The upper shell of a 31 g toy quadcopter covers the electronics and works the power switch. Millimetres; z from the floor, nose toward −y.

- Closes on a rim at z 22.5, with the outline (±2.4, −33.2), (±5, −32.5), (±9.6, −23.5), (±25.4, −8), (±25.4, 8), (±9.6, 24.6), (±7.4, 31.5), (±4.2, 33.2).
- Clears guards of radius 18.2 about (±27, ±24), which bite into that outline and take its corners at (±9.6, −23.5), (±25.4, ±8) and (±9.6, 24.6).
- Deck: top z 20.4, 0.9 thick, holes at (±19.2, ±3.9) for 1.2 × 4 screws from below. A 1.4 high cup at (−19.2, −3.9) and slot at (19.2, 3.9) grip 2.8 pegs.
- Holds four 4.0 sensor sleeves, 4.4 long, at wing tips and tail (z 22.5) and nose (z 23.1).
- Switch top at (0, −16, 23.4), travel 0.15.
- Aerial up to z 26.8, from (4.8, 22) to (−6.2, −2.7).
- Survives 1 m falls; metallic blue.
- 200,000 yearly.

The blue finish and the yearly number point to injection moulded ABS, which takes spray paint well. The shell is about 1 mm thick over most of its area and keeps 0.25 mm more radius than the guards' nominal 18.1 mm.

Four 2.8 mm bosses stand on the deck. Above a 0.25 mm lead-in they are straight up to 1.4 mm, so draft does not change the grip of the cup and slot. The screws reach 4 − 0.9 = 3.1 mm into them.

A separate button would add a piece and a spring. Instead a 0.5 mm slot frees a 6.2 mm disc on a neck 3.8 mm wide. The neck and the shell behind it are about 0.2 mm thinner than their surroundings, so that they flex. A post under the disc stops 0.15 mm above the switch; with the switch's own 0.15 mm, a press moves it 0.3 mm.

The sleeve seats are open downward, so the canopy drops over the sensors. Ribs behind the edge hold the sleeves from above.

The part in CadQuery (millimetres):

```python
"""Canopy."""

from math import cos, radians, sin, sqrt, tan
import cadquery as cq

ROTOR_X, ROTOR_Y = 27, 24
CORNERS = [(-1, -1), (1, -1), (1, 1), (-1, 1)]  # front left, front right, rear right, rear left
DRAFT = 1
PILOT_D = 0.95
BOSS_D = 2.8
WALL = 0.9
RING_R = 18.1
DECK_Z, SEAM_Z = 19.5, 22.5
DECK_TOP = DECK_Z + WALL
HALF_LENGTH, WING_X = 33.2, 25.4
PLAN = [(2.4, -HALF_LENGTH), (5, -32.5), (9.6, -23.5), (WING_X, -8), (WING_X, 8), (9.6, 24.6), (7.4, 31.5), (4.2, HALF_LENGTH)]
CANOPY_WALL, CANOPY_GAP, CANOPY_ROUND = 0.9, 0.25, 0.4
CANOPY_ROWS = [
    (-34, 24.9, 4.7, 1.2, 5.8, 22.9, 6.8, 21.6),
    (-30, 27.1, 4.6, 1.1, 6.2, 25.1, 7.6, 23.3),
    (-24, 29.7, 4.5, 0.8, 7.0, 27.8, 9.0, 25.2),
    (-17, 32.0, 4.4, 0.5, 7.8, 30.1, 10.4, 26.6),
    (-9, 33.6, 4.3, 0.25, 8.2, 31.6, 11.5, 26.9),
    (0, 34.3, 4.2, 0.1, 8.3, 32.3, 11.9, 26.9),
    (9, 33.8, 4.2, 0.1, 8.2, 31.7, 11.4, 26.9),
    (17, 32.0, 4.2, 0.1, 8.0, 29.9, 10.3, 26.6),
    (25, 29.3, 4.2, 0.1, 7.7, 27.3, 9.4, 25.1),
    (34.5, 24.9, 4.2, 0.1, 7.4, 23.5, 8.8, 21.9),
]
CAMBER, BLEND_W, BLEND_H = 0.25, 2.6, 1
WING_TOP = CANOPY_ROWS[5][7] - BLEND_H
BUTTON_Y, BUTTON_Z, BUTTON_D, BUTTON_TILT = -14, 33, 6.2, 11
BUTTON_NECK, BUTTON_ROOT, BUTTON_SLOT = 3.8, -9, 0.5
NECK_WALL = 0.72
BUTTON_POST_D, BUTTON_GAP = 1.6, 0.15  # the post stands clear of the switch until it is pressed
CANOPY_SCREWS = [(sx * 19.2, sy * 3.9) for sx, sy in CORNERS]
CUP_H = 1.4
CUP_LEAD = 0.25
EYES = [(0, -HALF_LENGTH, 0), (WING_X, 0, 90), (0, HALF_LENGTH, 180), (-WING_X, 0, 270)]
NOSE_EYE_RISE, BROW = 0.6, 1  # the nose eye sits above the seam, under a brow
SLEEVE_D = 4
SLEEVE_L = 4.4
SADDLE_IN, SADDLE_W, SADDLE_T = 3.25, 6, 1.15
BOARD_Z, BOARD_T = 21, 0.8
BOARD_TOP = BOARD_Z + BOARD_T
SWITCH_Y = -16
SWITCH_H = 1.6


def slope(angle):
    return tan(radians(angle))


def outline(half, inset=0):
    """A polygon that is symmetric about x = 0, from the points of its +x side."""
    polygon = cq.Workplane("XY").polyline(half + [(-x, y) for x, y in reversed(half)]).close()
    if inset:
        polygon = polygon.offset2D(-inset, "intersection")
    return polygon.val()


def turned(points):
    """A solid of revolution about z from (r, z) points."""
    return cq.Workplane("XZ").polyline(points).close().revolve(360, (0, 0, 0), (0, 1, 0))


EYE_PLACES = [cq.Location((x, y, SEAM_Z + NOSE_EYE_RISE * (turn == 0)), (0, 0, 1), turn) for x, y, turn in EYES]


def eye_bores(skirt):
    """The seats of the four sleeves; they run straight down by skirt."""
    r = SLEEVE_D / 2
    bore = (
        cq.Workplane("XZ", origin=(0, -0.6, 0))
        .moveTo(-r, -skirt)
        .lineTo(r, -skirt)
        .lineTo(r, 0)
        .threePointArc((0, r), (-r, 0))
        .close()
        .extrude(-0.7 - SLEEVE_L)
    )
    return [cq.Workplane(obj=bore.val().moved(place)) for place in EYE_PLACES]


def saddles():
    """The ribs that hold the four eye sleeves, reaching up from the seam."""
    rib = (
        cq.Workplane("XY")
        .center(0, SADDLE_IN + SADDLE_T / 2)
        .rect(SADDLE_W, SADDLE_T)
        .extrude(7, taper=-DRAFT)
    )
    return [cq.Workplane(obj=rib.val().moved(cq.Location((x, y, SEAM_Z), (0, 0, 1), turn))) for x, y, turn in EYES]


def canopy_section(row, wall):
    y, crown, ridge, step, crease_x, crease_z, foot_x, foot_z = row
    drop = 1.08 * wall
    edge = (ridge, crown - CAMBER)
    shoulder = (ridge + 0.3 - 0.3 * wall, crown - CAMBER - step - drop)
    crease = (crease_x - 0.55 * wall, crease_z - 0.9 * wall)
    foot = (foot_x - 0.75 * wall, foot_z - 0.7 * wall)
    wing = (foot_x + BLEND_W - 0.2 * wall, foot_z - BLEND_H - 1.15 * wall)
    bulged = lambda a, b, k: ((a[0] + b[0]) / 2 + k * (a[1] - b[1]), (a[1] + b[1]) / 2 + k * (b[0] - a[0]))
    flip = lambda p: (-p[0], p[1])
    upper = bulged(shoulder, crease, 0.03)
    lower = bulged(crease, foot, 0.06)
    blend = bulged(foot, wing, -0.1)
    top = shoulder if wall else edge
    section = cq.Workplane("XZ", origin=(0, y, 0)).moveTo(*top)
    if not wall:
        section = section.lineTo(*shoulder)
    section = (
        section.threePointArc(upper, crease)
        .threePointArc(lower, foot)
        .threePointArc(blend, wing)
        .lineTo(ROTOR_X, wing[1])
        .lineTo(ROTOR_X, DECK_Z - 2)
        .lineTo(-ROTOR_X, DECK_Z - 2)
        .lineTo(-ROTOR_X, wing[1])
        .lineTo(*flip(wing))
        .threePointArc(flip(blend), flip(foot))
        .threePointArc(flip(lower), flip(crease))
        .threePointArc(flip(upper), flip(shoulder))
    )
    if not wall:
        section = section.lineTo(*flip(edge))
    return section.threePointArc((0, crown - (drop + 0.6 * step if wall else 0)), top).close().val()


def canopy_body(wall=0):
    """The canopy as a solid; with wall, the room under it."""
    sketch = (
        cq.Sketch()
        .face(outline(PLAN, 1.15 * wall))
        .push([(sx * ROTOR_X, sy * ROTOR_Y) for sx, sy in CORNERS])
        .circle(RING_R + CANOPY_GAP + 1.15 * wall, mode="s")
        .reset()
        .clean()
    )
    plan = cq.Workplane("XY", origin=(0, 0, SEAM_Z)).placeSketch(sketch).extrude(13, taper=DRAFT)
    body = cq.Workplane(obj=cq.Solid.makeLoft([canopy_section(row, wall) for row in CANOPY_ROWS])).intersect(plan)
    if not wall:
        wings = lambda e: abs(e.Center().x) > WING_X - 0.2 and e.Center().z > WING_TOP - 0.2
        body = body.edges().filter(wings).fillet(CANOPY_ROUND)
        nose = lambda e: all(v.Y < 0.9 - HALF_LENGTH and v.Z > SEAM_Z + 2.3 for v in e.Vertices())
        body = body.edges().filter(nose).fillet(CANOPY_ROUND)
        tail = lambda e: all(v.Y > HALF_LENGTH - 2 and v.Z > SEAM_Z + 0.5 for v in e.Vertices())
        body = body.edges().filter(tail).fillet(CANOPY_ROUND)
    return body


BUTTON_FACE = cq.Plane(
    origin=(0, BUTTON_Y, BUTTON_Z),
    xDir=(1, 0, 0),
    normal=(0, -sin(radians(BUTTON_TILT)), cos(radians(BUTTON_TILT))),
)


def dropped(sketch, depth):
    """A sketch on the button's face, extruded straight down."""
    return cq.Workplane("XY").newObject(
        [cq.Solid.extrudeLinear(face.moved(BUTTON_FACE.location), cq.Vector(0, 0, -depth)) for face in sketch]
    )


def button_slot():
    """The cut round the button that leaves it on a springy neck."""
    length = BUTTON_ROOT - BUTTON_Y
    pitch = BUTTON_NECK + BUTTON_SLOT
    sketch = (
        cq.Sketch()
        .circle(BUTTON_D / 2 + BUTTON_SLOT)
        .push([(0, length / 2)])
        .rect(BUTTON_NECK + 2 * BUTTON_SLOT, length)
        .reset()
        .circle(BUTTON_D / 2, mode="s")
        .push([(0, length / 2)])
        .rect(BUTTON_NECK, length, mode="s")
        .reset()
        .push([(-pitch / 2, length), (pitch / 2, length)])
        .circle(BUTTON_SLOT / 2)
        .reset()
        .clean()
    )
    return cq.Workplane("XY", origin=(0, BUTTON_Y, BUTTON_Z - 3.5)).placeSketch(sketch).extrude(5)


def make_canopy():
    post_tip = BOARD_TOP + SWITCH_H + BUTTON_GAP
    # thins the button's neck and the shell behind it, so that they spring
    neck_relief = (
        cq.Workplane("XY", origin=(0, BUTTON_ROOT, BUTTON_Z))
        .box(BUTTON_NECK + BUTTON_SLOT, 7, 6)
        .intersect(canopy_body(NECK_WALL))
    )

    # brow over the nose eye
    brow_r, brow_z, brow_foot = SLEEVE_D / 2 + BROW, SEAM_Z + NOSE_EYE_RISE, SEAM_Z + 2
    brow_x = sqrt(brow_r**2 - (brow_foot - brow_z) ** 2)
    brow = (
        cq.Workplane("XZ", origin=(0, 0.1 - HALF_LENGTH, 0))
        .moveTo(brow_x, brow_foot)
        .threePointArc((0, brow_z + brow_r), (-brow_x, brow_foot))
        .close()
        .extrude(-2)
    )
    canopy = canopy_body().union(brow).cut(canopy_body(CANOPY_WALL))

    rib_room = canopy_body(CANOPY_WALL / 2)
    for rib in saddles():
        canopy = canopy.union(rib.intersect(rib_room))
    canopy = canopy.cut(neck_relief)

    # Screw bosses under the wings; the straight ends of two are the pilots that enter the frame's cup and slot
    boss_r, pilot_r, high = BOSS_D / 2, PILOT_D / 2, WING_TOP - CANOPY_WALL / 2 - DECK_TOP
    boss = turned([(0, 0), (boss_r - CUP_LEAD, 0), (boss_r, CUP_LEAD), (boss_r, CUP_H), (boss_r + (high - CUP_H) * slope(DRAFT), high), (0, high)])
    pilot = turned([(0, 0), (pilot_r + 0.15, 0), (pilot_r, 0.25), (pilot_r, high - 0.65 * CANOPY_WALL), (0, high - 0.65 * CANOPY_WALL)])
    for x, y in CANOPY_SCREWS:
        canopy = canopy.union(boss.translate((x, y, DECK_TOP))).cut(pilot.translate((x, y, DECK_TOP)))

    # Power button: a raised pad with the standby sign sunk into it
    pad = cq.Sketch().circle(BUTTON_D / 2 - 0.1)
    sign = (
        cq.Sketch()
        .circle(2.2)
        .circle(1.7, mode="s")
        .push([(0, 1.5)])
        .rect(1.8, 3, mode="s")
        .reset()
        .push([(0, 1.4)])
        .slot(2.6 - 0.5, 0.5, angle=90)
        .reset()
        .clean()
    )
    canopy = canopy.union(dropped(pad, 0.8)).cut(dropped(sign, 0.15))

    # post down to the switch
    post = (
        cq.Workplane("XY", origin=(0, SWITCH_Y, post_tip))
        .circle(BUTTON_POST_D / 2)
        .extrude(BUTTON_Z - 1.2 - post_tip, taper=-DRAFT)
    )
    canopy = canopy.union(post).cut(button_slot())
    for bore in eye_bores(SLEEVE_D / 2):
        canopy = canopy.cut(bore)
    return canopy


result = make_canopy()
```
